Three 10 kV leads run side by side along the inside of a transformer tank's steel front wall, under hot oil, and need a support that keeps them apart and off the steel, one for each of 200 tanks a year. It hangs on three M10 studs, 410 mm apart and 35 long, with spacers 10 thick behind it; the leads lie 45, 70 and 95 below the line of studs and have to be tied at up to six places 205 apart, symmetrical about the middle stud, where branches turn off to the coils. The core is lowered past afterwards, so everything stays within 40 of the wall, and it may reach 30 above the studs' line and 130 below it.

The support touches 10 kV leads and earthed studs at once, so it has to insulate, soak up oil and stand its heat. Laminated pressboard does that, and one routed sheet needs no joints.

It is a comb: a bar 40 high along the studs, with six legs 40 wide that hang to 120 below the studs' line. The legs bring the leads down away from the steel studs and nuts. Between them the leads are open to the oil, and a branch can leave at any leg.

Each leg has four 9 mm holes, 25 apart, so every lead lies between two holes and is lashed through them.

The sheet is 12 thick. With the 10 mm spacers it holds the leads 22 off the wall, and 13 mm of stud remain for a nut. The 11 mm stud holes leave some play for the studs' positions, and inside corners are rounded to 10 for the router.

The model, in CadQuery:

```python
"""Lead frame. The three line leads are lashed across its legs."""

import cadquery as cq

CLEAR = {5: 5.5, 6: 6.6, 8: 9, 10: 11, 12: 13.5, 16: 17.5}  # clearance holes
LIMB_PITCH = 410
LEAD_FRAME = (40, 12)
LEAD_LEG = 120
LANE, LANE_DROP, LASH_HOLE = 25, 70, 9  # HV leads lie so far apart, the middle one so far under the studs' line


def row(pitch, count, middle=0):
    return [middle + (k - (count - 1) / 2) * pitch for k in range(count)]


def grid(xs, ys):
    return [(x, y) for x in xs for y in ys]


COIL_X, DROP_X = row(LIMB_PITCH, 3), row(LIMB_PITCH / 2, 6)  # the coils; the start and finish of each winding

wide, thick = LEAD_FRAME

legs = (
    cq.Workplane("XY")
    .pushPoints(grid(DROP_X, [(wide / 2 - LEAD_LEG) / 2]))
    .box(wide, LEAD_LEG + wide / 2, thick, centered=(True, True, False))
    .edges("|Z")
    .fillet(10)
)

frame = (
    cq.Workplane("XY")
    .box(DROP_X[-1] - DROP_X[0], wide, thick, centered=(True, True, False))
    .union(legs)
)

# Rounds the inside corners that run along z.
frame = frame.edges("|Z").filter(lambda e: abs(e.Center().y + wide / 2) < 0.1).fillet(10)

frame = (
    frame.faces(">Z")
    .workplane(origin=(0, 0, thick))
    .pushPoints(grid(COIL_X, [0]))
    .hole(CLEAR[10])
    .pushPoints(grid(DROP_X, row(LANE, 4, -LANE_DROP)))
    .hole(LASH_HOLE)
)

result = frame
```
